Cross-shaped axles in a toy rover would drift sideways through their holes. A small push-on stop is needed that a child can place anywhere along an axle.

- Axle: 7.35 mm across, with four arms 2 mm thick. The stop turns with it.
- It runs against rods with 7.6 mm holes whose mouths are 8.4 mm wide, at up to 45 rpm, dry.
- On the arm's axle, three stops in a row fill a 15.2 mm gap and act as spacers, with a little play left.
- Keep within 12 mm diameter: on two axles a rail passes close by and strikes the stop at the end of travel.
- Must go on from either end by hand and come off again.
- 210,000 a year.

The stop is a plain ring, 11 mm across at half length and 10.8 mm at its faces, which covers the 8.4 mm mouth by 1.2 mm all round and stays inside the 12 mm allowed. Its length follows from the arm's gap: three rings of 4.8 mm take 14.4 mm of the 15.2 mm and leave 0.8 mm of play in all.

It holds by friction alone, on one pair of arms. A bore of 7.28 mm across both pairs, over slots of 1.94 mm, would be too tight for fingers. The arms would spread the ring by 0.03 mm all round, or 0.66% at the middle of its wall. At 2,800 MPa that is 18 MPa, or 160 N over a wall of 1.8 x 4.8 mm, and each of the arms' eight flanks would be pressed about as hard. With a friction of 0.2 the ring would then take some 250 N to push on or off; even if its bending halved that, a child manages only a few tens of newtons. A squeeze of only 0.01 mm wouldn't do either: axle and stop each vary by 0.01 mm, so some stops would slide freely. So all slots are 2.15 mm wide and clear the arms' flanks, and the bore is 7.5 mm across one pair of arms and 7.28 mm across the other. That other pair presses the ring oval by 0.07 mm. A plain ring of 4.55 mm mean radius and the same wall needs 33 N at each of the two arm ends for that, and the thick corners between the slots at most double it. With the same friction the ring takes 13 to 26 N to push on or off, or 9 to 34 N when the squeeze is 0.02 mm off. If the first mouldings slip, the core can be ground down a little.

The cone at each end is only 4.8 mm wide at the face, so by itself it would leave the outer ends of the slots square and wouldn't guide the arms. A 0.3 mm bevel therefore runs along the slots' edges on both faces, and either face can go first. At 8.1 mm across, the bevel stays inside the rod's 8.4 mm mouth.

Acetal suits it because the ring slides dry on the rods and springs back after each fitting. It is injection moulded and parted at half length, with 2° of draft on the outside. Both halves are alike, and the gate lies on the rim, away from the faces that rub.

CAD program (FreeCAD, mm):

```python
"""Axle lock."""

import math
import FreeCAD as App
import Part
from FreeCAD import Vector

SLOT_W = 2.15  # clears the arms' flanks
BORE_D, FREE_D = 7.28, 7.5  # across the pair of arms that it grips, and across the pair that it clears
BEVEL = 0.3  # along the slots' edges, on both faces
LOCK_D, LOCK = 11, 4.8
Z = Vector(0, 0, 1)


def cross(d, arm, z):
    """Grips the arms along y; the slot along x is longer and clears its arms."""
    a = arm / 2
    grip, free = d / 2, (d + FREE_D - BORE_D) / 2
    x, y = math.sqrt(free**2 - a**2), math.sqrt(grip**2 - a**2)
    points = [Vector(px, py, z) for px, py in (
        (x, -a), (x, a), (a, a),
        (a, y), (-a, y), (-a, a),
        (-x, a), (-x, -a), (-a, -a),
        (-a, -y), (a, -y), (a, -a),
    )]
    tips = {0: Vector(free, 0, z), 3: Vector(0, grip, z), 6: Vector(-free, 0, z), 9: Vector(0, -grip, z)}
    edges = []
    for i, start in enumerate(points):
        end = points[(i + 1) % len(points)]
        if i in tips:
            edges.append(Part.Arc(start, tips[i], end).toShape())
        else:
            edges.append(Part.LineSegment(start, end).toShape())
    return Part.Wire(edges)


def cross_bore(low, high, land):
    """The bore that grips a cross axle: a lead-in at each end, and a bevel outside its land."""
    bore = Part.Face(cross(BORE_D, SLOT_W, land[0])).extrude(Z * (land[1] - land[0]))
    tools = []
    for z, edge, way in ((low, land[0], 1), (high, land[1], -1)):
        end = z - 0.1 * way
        ease = 2 * abs(end - edge) * math.tan(math.radians(45))
        sections = [cross(BORE_D, SLOT_W, edge), cross(BORE_D + ease, SLOT_W + ease, end)]
        tools.append(Part.makeLoft(sections, True, True))
        tools.append(Part.makeCone(2.6, 1.2, 0.7, Vector(0, 0, end), Z * way))
    return bore.multiFuse(tools)


end_r = LOCK_D / 2 - LOCK / 2 * math.tan(math.radians(2))
upper = Part.makeCone(LOCK_D / 2, end_r, LOCK / 2)
lower = Part.makeCone(end_r, LOCK_D / 2, LOCK / 2, Vector(0, 0, -LOCK / 2))
part = upper.fuse(lower)
part = part.cut(cross_bore(-LOCK / 2, LOCK / 2, land=(BEVEL - LOCK / 2, LOCK / 2 - BEVEL)))

result = part
Part.show(result)
```
